In an autonomous pallet forklift, the steered drive wheel hangs under a horizontal steel shelf, and one upright on each side holds that shelf above the steel floor plate. Measured from the floor plate's top and the face of the bulkhead, the shelf's underside is 291.9 mm up and reaches 265 mm out; a 12.7 mm castor plate meets the upright's outer side from 112.3 to 125 mm up and as far as 205 mm out, and the drive's mounting plate ends 9 mm from its inner side. Each pair takes 5.7 kN upwards from the drive wheel and up to 3.4 kN lengthwise, at which its tyre slips, and each castor plate adds up to 2.9 kN upwards. The truck works indoors, and 600 uprights are needed a year.

All the neighbours are flat steel plates, so a flat plate welded along its edges does the job. It is 255 × 291.9 mm, laser-cut from 9.5 mm S235.

A 170 × 100 mm opening takes out 1.2 kg. It starts 7 mm above the castor plate, which leaves that seam on solid metal, and its corners have a 30 mm radius. Two posts remain beside it, 43 and 42 mm wide.

Even if one castor's load joined half the wheel load in the posts, 2.85 + 2.9 = 5.75 kN on 812 mm² would be only 7 MPa. Half the lengthwise force bends the posts over the opening's height: 850 N × 50 mm on 2,830 mm³ adds 15 MPa. Mild steel is ample, and the plate is thicker than strength alone asks.

The model, in build123d:

```python
"""Shelf web: the upright under the drive's shelf, drawn lying flat.

y is height and -x leads away from the bulkhead. The origin is the truck's:
the bulkhead's face lies at x = -134.76 and the floor plate's top at y = 57.7.
"""

import math
from build123d import *

T5 = 4.76
T10 = 9.53
T13 = 12.7
T19 = 19.05
BACK_X = -130
BULKHEAD_X = BACK_X - T5
SILL_Z = 45
BASE_Z = SILL_Z + T13
GEARBOX_TOP = 280
SLEW = (90, 210, 25)
SLEW_Z = GEARBOX_TOP + 26
SLEW_SUNK = 3
SLEW_TOP = SLEW_Z + SLEW[2]
PLATE_Z = SLEW_TOP - SLEW_SUNK
SEAT_WASHER = (13, 24, 2.5)
PLATE_TOP = PLATE_Z + T19
SHELF_Z = PLATE_TOP + SEAT_WASHER[2]


def path_edges(points, closed):
    """Lines through (u, v) points; a third number rounds that corner."""
    spots, runs = [Vector(p[0], p[1]) for p in points], []
    for i, p in enumerate(spots):
        if len(points[i]) < 3 or not points[i][2]:
            runs.append((p, None, p))
            continue
        a, b, r = (spots[i - 1] - p).normalized(), (spots[(i + 1) % len(spots)] - p).normalized(), points[i][2]
        half = math.radians(a.get_angle(b)) / 2
        runs.append((p + a * (r / math.tan(half)), p + (a + b).normalized() * (r / math.sin(half) - r), p + b * (r / math.tan(half))))
    edges = []
    for i, (start, mid, end) in enumerate(runs):
        if mid is not None:
            edges.append(Edge.make_three_point_arc(start, mid, end))
        onward = runs[(i + 1) % len(runs)][0]
        if (closed or i + 1 < len(runs)) and (onward - end).length > 1e-6:
            edges.append(Edge.make_line(end, onward))
    return edges


def filled(edges):
    face = Face(Wire(edges))
    return face if face.normal_at().Z > 0 else -face


def outline(points):
    return filled(path_edges(points, True))


CUT = Mode.SUBTRACT

with BuildPart() as web:
    extrude(outline([(BULKHEAD_X, BASE_Z), (-390, BASE_Z), (-390, SHELF_Z), (BULKHEAD_X, SHELF_Z)]), T10)
    with BuildSketch():
        with Locations((-262, 240)):
            RectangleRounded(170, 100, 30)
    extrude(amount=T10, mode=CUT)

result = web.part
```
